The front casters of a transport robot sit on a rocking axle. This is its cross member, 50 a year.

Datum: the rocking pin's axis, which runs fore and aft, at the middle of the axle.
- A pivot boss 22 mm long, with a 29.8 mm spigot and a 23 mm bore, passes through the middle and is welded all round into both walls.
- A plate 9.5 mm thick closes each end, with its inner face 159.5 mm from the pin. Behind it hang the casters: swivels 217 mm from the pin, wheels touching the floor 74 mm behind it.
- At worst each caster brings 1,500 N up and 1,500 N rearward, 20 mm below the pin.
- The member rocks 1.5° both ways between two steel faces 26 mm apart. Push-in glides with 8 mm stems and heads 3 mm thick keep it off them. They sit 137 mm either side of the pin, front and rear.
- Above it, 145 mm out, the frame begins 27 mm over the pin.

The casters bend the member upward and also twist it, since they touch behind the pin. A closed box suits both. Between faces 26 mm apart, with two 3 mm glide heads, 19.05 mm of depth leaves about half a millimetre a side. The height of 38.1 mm leaves 4 mm of wall above and below the 30 mm hole for the boss.

That hole is the weakest place. There 1,500 N × 0.217 m = 326 N·m. If the welded boss helped nothing, the stress from this would be about 173 MPa, rounded corners allowed for. The glides take the rearward push, but 80 mm inboard of the casters, so it also bends the member sideways: 1,500 N × 0.080 m = 120 N·m, which alone would make about 327 MPa at the hole. At the worst corner the two would come to some 470 MPa, against 355 for S355, so the tube can't do without the boss. Counted as part of the section, the boss brings the worst stress down to about 220 MPa. Its welds must therefore run all round at both walls. The twist of 142 N·m adds some 40 MPa of shear in the full section.

So it is box section with a 3.2 mm wall, sawn to 319 mm and drilled through both walls in a jig: one 30 mm hole and two of 8 mm. Rocked fully over, its top stays about 4 mm under the frame.

The part in OpenSCAD (millimetres):

```openscad
// Axle tube. It lies along x, with the pin's axis along y.

$fn = 96;

TAB_PLAY = 0.2;
AXLE_TUBE = [19.05, 38.1];
AXLE_WALL = 3.175;
AXLE_L = 319;
AXLE_BOSS_SPIGOT = 30 - TAB_PLAY;
GLIDE_X = 137;
GLIDE_STEM = [8, 6];

eps = 0.01;

module rounded_rectangle(size, r) {
    offset(r = r)
        square([size[0] - 2 * r, size[1] - 2 * r], center = true);
}

module tube_profile() {
    corner_r = AXLE_WALL + 0.5;
    difference() {
        rounded_rectangle(AXLE_TUBE, corner_r);
        rounded_rectangle([for (s = AXLE_TUBE) s - 2 * AXLE_WALL], corner_r - AXLE_WALL);
    }
}

module cross_hole(d) {
    rotate([90, 0, 0])
        cylinder(h = AXLE_TUBE[0] + 2 * eps, d = d, center = true);
}

difference() {
    rotate([90, 0, 90])
        linear_extrude(height = AXLE_L, center = true)
            tube_profile();
    cross_hole(AXLE_BOSS_SPIGOT + TAB_PLAY);
    for (x = [-GLIDE_X, GLIDE_X])
        translate([x, 0, 0])
            cross_hole(GLIDE_STEM[0]);
}
```
